A sprung pad in a stamping die clamps a 1.5 mm lever from below, sinks 8 mm onto the die plate, and there, with its top 35 mm up, is the anvil for two square bends of 1.5 mm radius. Positions are from the station's datum.

The eye bends at (37.5, -34.5), pointing to 210°; its wiper and a fixed tool beside it stand 3.05 mm out, and the wiper thrusts with up to 11 kN. The toe bends at (94, -107.5), pointing to 180°. Its wiper fills x 65.95 to 90.95 and y -121 to -94, and thrusts toward -x with up to 13 kN. Both wipers go 7 mm deep, and the bends spring back 1.4°.

Below are 12 mm pins at (58, -42) and (104, -78), 25 mm springs at (88, -17) and (82, -56), and M10 shoulder bolts at (54, -16) and (107, -104). Neighbours leave y -127 to 24, left of a line from (96, 13) to (170, -124). One a year.

The pad needs hard anvils and also threads for the bolts that stop its rise. So it is 42CrMo4 with only its working half nitrided, which leaves the threads tough. It is 35 mm thick, drilled and ground, and its outline is wire cut.

The toe's wiper runs in a slot 26.58 mm wide. One face is the anvil; the other is a heel 0.03 mm behind the wiper, which closes the thrust inside the pad. The heel's wall is 23.9 mm thick: 13,000 × 19.5 / (35 × 23.9² / 6) = 76 N/mm².

The eye has no heel. Its thrust goes into the two guide pins, but unevenly, for its line passes outside both. It runs 70.9 mm from the far pin, and the pins stand 58.4 mm apart, so the near one takes 11,000 × 70.9 / 58.4 = 13,400 N square to the line between them. With the 4,100 N along that line it bears at most 14,000 N: 14,000 / 113 mm² = 124 N/mm² in shear, which a hardened dowel stands several times over. Both pins run in 12.04 mm holes through the full thickness, which keeps the pad upright.

Both anvils have a 1.5 mm radius and lean back 3° under a 0.5 mm land, to let the flanges pass square. The springs sit in pockets 20 mm deep.

CAD program (build123d, mm):

```python
"""Pressure pad. Clamps the arm under the stripper while the finger is wiped up, then bottoms as the anvil for eye and toe."""

import functools
import math
from build123d import *

UNDERCUT_R = 0.5
RUNNING_FIT = 0.04
STRIP_T = 1.5
BEND_R = 1.5
HEEL_FIT = 0.03
BENDS = {  # station, middle of the bend line, way the flange points, degrees down, thickness and width of the steel
    "tip": (7, (24.5, 1.5), 117, 90, 10, 35),
    "eye": (8, (37.5, -34.5), 210, 90, 16, 22),
    "finger": (8, (49.5, -55.3), 210, -90, 20, 20),
    "toe": (8, (94, -107.5), 180, 90, 25, 27),
    "ear": (9, (52, 86), 180, 90, 14, 22),
    "arm": (9, (71, -68), 90, 90, 20, 28),
    "hook": (10, (38, 111), 180, 90, 16, 28),
}
HEAD_BENDS = ("ear", "hook")  # these lie on the joggled head
WIPE_GAP = 0.05
BACK_RELIEF, ANVIL_LAND = 3, 0.5  # degrees, and the upright land above them
JOGGLE_DROP = 6
DIE_T = 35
PLATE_R = 3


def rectangle(x0, x1, y0, y1):
    return [(x0, y0), (x1, y0), (x1, y1), (x0, y1)]


def beside_bend(name, out, along=0):
    """The point that lies so far beyond a bend line, and so far along it."""
    _, (x, y), way, *_ = BENDS[name]
    c, s = math.cos(math.radians(way)), math.sin(math.radians(way))
    return (x + out * c - along * s, y + out * s + along * c)


ANVILS = dict(tip=(-20, 20), eye=(-14, 38), toe=(-19.5, 16.5), ear=(-40, 15), arm=(-17, 17), hook=(-15, 18))  # their ends, along the bend
ANVIL_RELIEFS = dict(tip=(-18, 18), eye=(-16, 12), toe=(-16, 19), ear=(-42, 11), arm=(-19, 19), hook=(-17, 14))  # and those of their back reliefs


def anvil(name):
    """The two ends of the edge that a flange is bent over."""
    return [beside_bend(name, BEND_R, along) for along in ANVILS[name]]


def heel(name):
    """The two ends of the face that backs a wiper, across from those of its anvil."""
    return [beside_bend(name, BEND_R + STRIP_T + WIPE_GAP + BENDS[name][4] + HEEL_FIT, along) for along in ANVILS[name]]


def wiper_slot(name, mouth):
    """Along the anvil from its open end (0 or 1), and back along the heel."""
    return [anvil(name)[mouth], (*anvil(name)[1 - mouth], PLATE_R), (*heel(name)[1 - mouth], PLATE_R), heel(name)[mouth]]


PAD_BENDS = ("eye", "toe")
PAD = [anvil("eye")[0], (*anvil("eye")[1], PLATE_R), (42, -76), (42, -124), *wiper_slot("toe", 1)[::-1],
       (121, -124), (121, -70), (110, -60), (110, -18), (98, 4), (46, 4)]
PAD_BOLTS, PAD_SPRINGS, PAD_POCKET = [(54, -16), (107, -104)], [(88, -17), (82, -56)], 20
PAD_GUIDES, PAD_GUIDE_D = [(58, -42), (104, -78)], 12  # pins that take the side thrust of the wipers
PAD_SPRING_HOLE = 25
PAD_TAP = 19
METRIC = {4: (0.7, 4.5, 7, 3, 8), 5: (0.8, 5.5, 8.5, 4, 10), 6: (1, 6.6, 10, 5, 11), 8: (1.25, 9, 13, 6, 15),
          10: (1.5, 11, 16, 8, 18), 12: (1.75, 13.5, 18, 10, 20), 20: (2.5, 22, 30, 17, 33)}
SEAT_R, DRILL_POINT = 0.75, 140  # hardened steels have no sharp corner at the foot of a hole
BASE = (Align.CENTER, Align.CENTER, Align.MIN)


@functools.cache
def rounded(corners, radius, grow):
    with BuildSketch(mode=Mode.PRIVATE) as sketch:
        turning = sum(a[0] * b[1] - a[1] * b[0] for a, b in zip(corners, corners[1:] + corners[:1]))
        Polygon(*[c[:2] for c in corners[::1 if turning > 0 else -1]], align=None)
        radii = [(*c, radius)[2] for c in corners]
        for r in sorted(set(radii) - {0}):
            fillet([sketch.vertices().sort_by_distance((*c[:2], 0))[0] for c, own in zip(corners, radii) if own == r], r)
        if grow:
            offset(amount=grow)
    return sketch.sketch


def profile(corners, radius=0, grow=0):
    """The face inside corners (x, y) or (x, y, radius), widened by grow a side."""
    return rounded(tuple(corners), radius, grow)


def bores(places, d, z0, z1):
    if places:
        with Locations(*[(x, y, min(z0, z1)) for x, y in places]):
            Cylinder(d / 2, abs(z1 - z0), align=BASE, mode=Mode.SUBTRACT)


def sunk(places, section):
    """Holes of a section in (radius, z)."""
    if places:
        hole = revolve(Plane.XZ * profile(section), Axis.Z, mode=Mode.PRIVATE)
        with Locations(*places):
            add(hole, mode=Mode.SUBTRACT)


def seats(places, d, face, floor):
    sunk(places, [(0, face), (d / 2, face), (d / 2, floor, SEAT_R), (0, floor)])


def pointed_taps(places, m, z0, z1):
    """Blind threads from the face z0 to z1; the core drill goes three pitches further, and its point beyond that."""
    pitch, way = METRIC[m][0], math.copysign(1, z1 - z0)
    r, end = (m - pitch) / 2, z1 + way * 3 * pitch
    sunk(places, [(0, z0), (m / 2, z0), (m / 2, z1), (r, z1), (r, end), (0, end + way * r / math.tan(math.radians(DRILL_POINT / 2)))])


def anvil_top(name):
    return DIE_T - JOGGLE_DROP * (name in HEAD_BENDS)


def back_relief(name):
    """The leaning plane at the foot of an anvil's land, and the window that is cut square through it."""
    place = Pos(*beside_bend(name, BEND_R), anvil_top(name) - BEND_R - ANVIL_LAND) * Rot(0, 0, BENDS[name][2]) * Rot(0, BACK_RELIEF, 0)
    return Plane(place), rectangle(0, 2 * BEND_R, *ANVIL_RELIEFS[name])


def shape_anvils(part, names):
    """An anvil's radius runs on round its slot, and is the lead-in of the heel."""
    for name in names:
        plane, window = back_relief(name)
        fillet(part.edges().sort_by_distance((*beside_bend(name, BEND_R), anvil_top(name)))[0], BEND_R)
        extrude(plane * profile(window, UNDERCUT_R), DIE_T, both=True, mode=Mode.SUBTRACT)


with BuildPart() as pad:
    extrude(profile(PAD), DIE_T)
    shape_anvils(pad, PAD_BENDS)
    seats(PAD_SPRINGS, PAD_SPRING_HOLE, 0, PAD_POCKET)
    bores(PAD_GUIDES, PAD_GUIDE_D + RUNNING_FIT, 0, DIE_T)
    pointed_taps(PAD_BOLTS, 10, 0, PAD_TAP)

result = pad.part
```
